This is the iron that carries the main winding of a 50 kVA, four-pole, 50 Hz alternator.

Datum: the shaft's axis and the core's drive end.
- Barrel: bored 423 over a length of 200, up to a shoulder. The core must sit tight in it.
- Rotor: 267 across, with 1.5 of air gap at the poles' middles.
- Winding: 48 slots, each with eight conductors of 12 strands, 1.2 thick; also a 0.5 liner and a 2 mm wedge at the mouth.
- Flux: 0.0195 Wb a pole.
- Cooling air is drawn along the barrel; the machine loses 4.7 kW.
- Torque: 299 N m at full load, and far more in a short circuit. A 12 mm pin comes through the barrel at mid-length, 202.5° round from the horizontal, with its tip at radius 200.
- 300 a year.

Alternating flux would heat solid iron, so the core is a stack of 0.5 mm M400-50A laminations. A 200 mm core takes 400 of them, 120,000 a year, which pays for a stamping tool. The stack is welded down its back.

The bore is 270. Each slot is 9.5 × 31: the copper, 8 × 12 × 1.131 = 109 mm², fills 37% of it and leaves room for liner, wedge and resin. The mouth is only 3 wide. Single strands pass, and the lips hold the wedge.

Between the slots and the cooling ducts 32 mm of iron remain, which carry half a pole's flux: 0.0195 / 2 / (0.032 × 0.2) = 1.5 T.

Eight ducts, 100 wide and about 11.5 deep, let air along the core's back. The lands between them are ground to 423.08 for a press fit. One land has the 12 mm hole for the pin, which holds the core if a short circuit overcomes the press fit.

CAD program (CadQuery, mm):

```python
"""Stator core. Half-closed slots inside; cooling ducts between the lands that bear in the barrel. A pin holds it against a short circuit's torque."""

import math

import cadquery as cq

BARREL_D = 440
STATOR_D = 423
STATOR_PRESS = 0.08
CORE_L = 200
STATOR_BORE = 270
SLOTS, SLOT_W, SLOT_D, SLOT_R, SLOT_MOUTH, SLOT_NECK = 48, 9.5, 31, 2, 3, 2
DUCTS, DUCT_W, DUCT_ROOT = 8, 100, 400
CORE_PIN_D = 12
CORE_PIN_HOLE = 22


def drill(body, d, points, way):
    """Holes from each point, as deep as the vector way."""
    for p in points:
        body = body.cut(cq.Workplane(cq.Plane(origin=p, normal=way)).circle(d / 2).extrude(way.Length))
    return body


CORE_PIN_ANGLE = math.radians(180 / DUCTS)
CORE_PIN_WAY = cq.Vector(math.cos(CORE_PIN_ANGLE), math.sin(CORE_PIN_ANGLE), 0)  # inward, through the middle of a land
CORE_PIN_AT = cq.Vector(0, 0, CORE_L / 2) - CORE_PIN_WAY * (BARREL_D / 2)
SLOT_FROM = STATOR_BORE / 2 + SLOT_NECK


def slot_shape(inner, wide, deep, r):
    """A slot along +x with a rounded bottom."""
    slot = cq.Workplane("XY").moveTo(inner + deep / 2, 0).rect(deep, wide).extrude(CORE_L)
    return slot.edges("|Z and >X").fillet(r) if r else slot


stock = 0

slot = slot_shape(SLOT_FROM, SLOT_W, SLOT_D, SLOT_R).val()
slots = cq.Workplane("XY").polarArray(0, 0, 360, SLOTS).eachpoint(lambda loc: slot.moved(loc))
mouths = (
    cq.Workplane("XY")
    .polarArray(SLOT_FROM, 0, 360, SLOTS)
    .rect(4 * SLOT_NECK, SLOT_MOUTH)
    .extrude(CORE_L)
)
ducts = (
    cq.Workplane("XY")
    .polarArray(STATOR_D / 2, 0, 360, DUCTS)
    .rect(DUCT_W / 2, DUCT_W)
    .extrude(CORE_L)
)

core = (
    cq.Workplane("XY")
    .circle((STATOR_D + STATOR_PRESS) / 2 + stock)
    .extrude(CORE_L)
    .cut(ducts)
    .union(cq.Workplane("XY").circle(DUCT_ROOT / 2).extrude(CORE_L))
    .cut(cq.Workplane("XY").circle(STATOR_BORE / 2).extrude(CORE_L))
    .cut(slots)
    .cut(mouths)
)
if not stock:
    core = drill(core, CORE_PIN_D, [CORE_PIN_AT], CORE_PIN_WAY * CORE_PIN_HOLE)

result = core
```
